- **Datum:** the floor of a round seat in a skateboard truck's rocking axle body, on the axis of a 9.525 mm post.
- **Purpose:** a spring between that body and an adjusting nut. It helps bring the steering back to straight.
- **Seat:** 24.7 mm across at the floor, walls opening 5° but cut back on the two sides toward the wheels, about 3.6 mm deep where it matters.
- **At the other end:** a steel dish under the nut, its inside floor 8.7 mm from the datum as sold. It is flat for 13.7 mm, then a 3 mm bend leads to a 40° wall and a rim 20.4 mm across inside, 1.9 mm deep.
- **Movement:** the seat tilts about 17°. One edge draws 3.6 mm away from the dish; the middle draws away by less than 0.1 mm, but slides 0.4 mm sideways, toward a wheel. The spring must stay in the seat. The nut can come 3.2 mm closer, shared with a second spring.
- **Exposure:** rain, dirt, sun.
- **Yearly need:** 100,000.

The seat is wider than the dish, so the spring is a cone: 24.5 mm across in the seat and 20 mm in the dish. Its side is an outward arc of 14 mm radius, which meets the wide end without a step and puts more rubber where the tilt squeezes hardest.

Free height is 9.5 mm in an 8.7 mm space, a squeeze of 0.8 mm. When an edge of the seat draws away, the cut-back wall there just loses the rubber: its rim, about 15 mm from the axis, dips 4.6 mm, and 3.6 mm of seat depth plus 0.8 mm of spring-back gives 4.4 mm. The spring still stays in the seat: in front and behind, the floor draws away by less than 0.3 mm, which the spring-back takes up, so the walls there keep their hold, and the post through the bore stops the spring from slipping out sideways. The sideways slide has room, as the seat's walls are cut back on those sides.

It is hard rubber, about 90 Shore A, cured in a hot mould. The small end copies the dish so that it centres itself, and the wide end has a 1 mm rounded edge. The bore is 9.7 mm at the small end and opens at 0.5° toward the wide one, so that the core pulls out.

The part in FreeCAD (millimetres):

```python
"""Upper bushing. A bulging cone on its small end, drawn at its free height.

Z runs from the dish toward the seat: the small end is at 0, and the wide end, which rests on the brief's datum, is at 9.5.
"""

from math import cos, hypot, radians, sin, sqrt, tan

import FreeCAD as App
import Part
from FreeCAD import Vector

CUP_T = 1.52
CUP_BEND = 3
UPPER_CUP = dict(flat=17, high=3.4, slope=40)
UPPER_BUSHING_D = 24.5
UPPER_BUSHING_NECK = 20
BUSHING_BULGE = 14
BUSHING_BORE, BUSHING_EDGE, BUSHING_DRAFT = 9.7, 1, 0.5
UPPER_BUSHING_H = 9.5

high, neck = UPPER_BUSHING_H, UPPER_CUP["high"] - CUP_T

# The small end, which fills the inside of the cup washer
slope = radians(UPPER_CUP["slope"])
corner = UPPER_CUP["flat"] / 2 - CUP_T * tan(slope / 2)
bend_x = corner - CUP_BEND * tan(slope / 2)
bend_start = Vector(bend_x, 0, 0)
bend_middle = Vector(bend_x + CUP_BEND * sin(slope / 2), 0, CUP_BEND * (1 - cos(slope / 2)))
bend_end = Vector(bend_x + CUP_BEND * sin(slope), 0, CUP_BEND * (1 - cos(slope)))
cone_end = Vector(UPPER_BUSHING_NECK / 2, 0, (UPPER_BUSHING_NECK / 2 - corner) * tan(slope))

# The middle of the bulging wall
run, rise = (UPPER_BUSHING_D - UPPER_BUSHING_NECK) / 2, high - neck
chord = hypot(run, rise)
sagitta = BUSHING_BULGE - sqrt(BUSHING_BULGE**2 - (chord / 2) ** 2)
middle = Vector(
    (UPPER_BUSHING_NECK + UPPER_BUSHING_D) / 4 + sagitta * rise / chord,
    0,
    (neck + high) / 2 - sagitta * run / chord,
)

# The rounded edge between the bulging wall and the wide end
bulge_center = middle - Vector(rise / chord, 0, -run / chord) * BUSHING_BULGE
edge_z = high - BUSHING_EDGE
edge_x = bulge_center.x + sqrt((BUSHING_BULGE - BUSHING_EDGE) ** 2 - (edge_z - bulge_center.z) ** 2)
edge_center = Vector(edge_x, 0, edge_z)
outward = (edge_center - bulge_center).normalize()
edge_start = edge_center + outward * BUSHING_EDGE
edge_middle = edge_center + (outward + Vector(0, 0, 1)).normalize() * BUSHING_EDGE
edge_end = Vector(edge_x, 0, high)

# The bore widens toward the wide end
bore_bottom = Vector(BUSHING_BORE / 2, 0, 0)
bore_top = Vector(BUSHING_BORE / 2 + high * tan(radians(BUSHING_DRAFT)), 0, high)

neck_end = Vector(UPPER_BUSHING_NECK / 2, 0, neck)
half = Part.Wire(
    [
        Part.LineSegment(bore_bottom, bend_start).toShape(),
        Part.Arc(bend_start, bend_middle, bend_end).toShape(),
        Part.LineSegment(bend_end, cone_end).toShape(),
        Part.LineSegment(cone_end, neck_end).toShape(),
        Part.Arc(neck_end, middle, edge_start).toShape(),
        Part.Arc(edge_start, edge_middle, edge_end).toShape(),
        Part.LineSegment(edge_end, bore_top).toShape(),
        Part.LineSegment(bore_top, bore_bottom).toShape(),
    ]
)
bushing = Part.Face(half).revolve(Vector(0, 0, 0), Vector(0, 0, 1), 360)

result = bushing
Part.show(result)
```
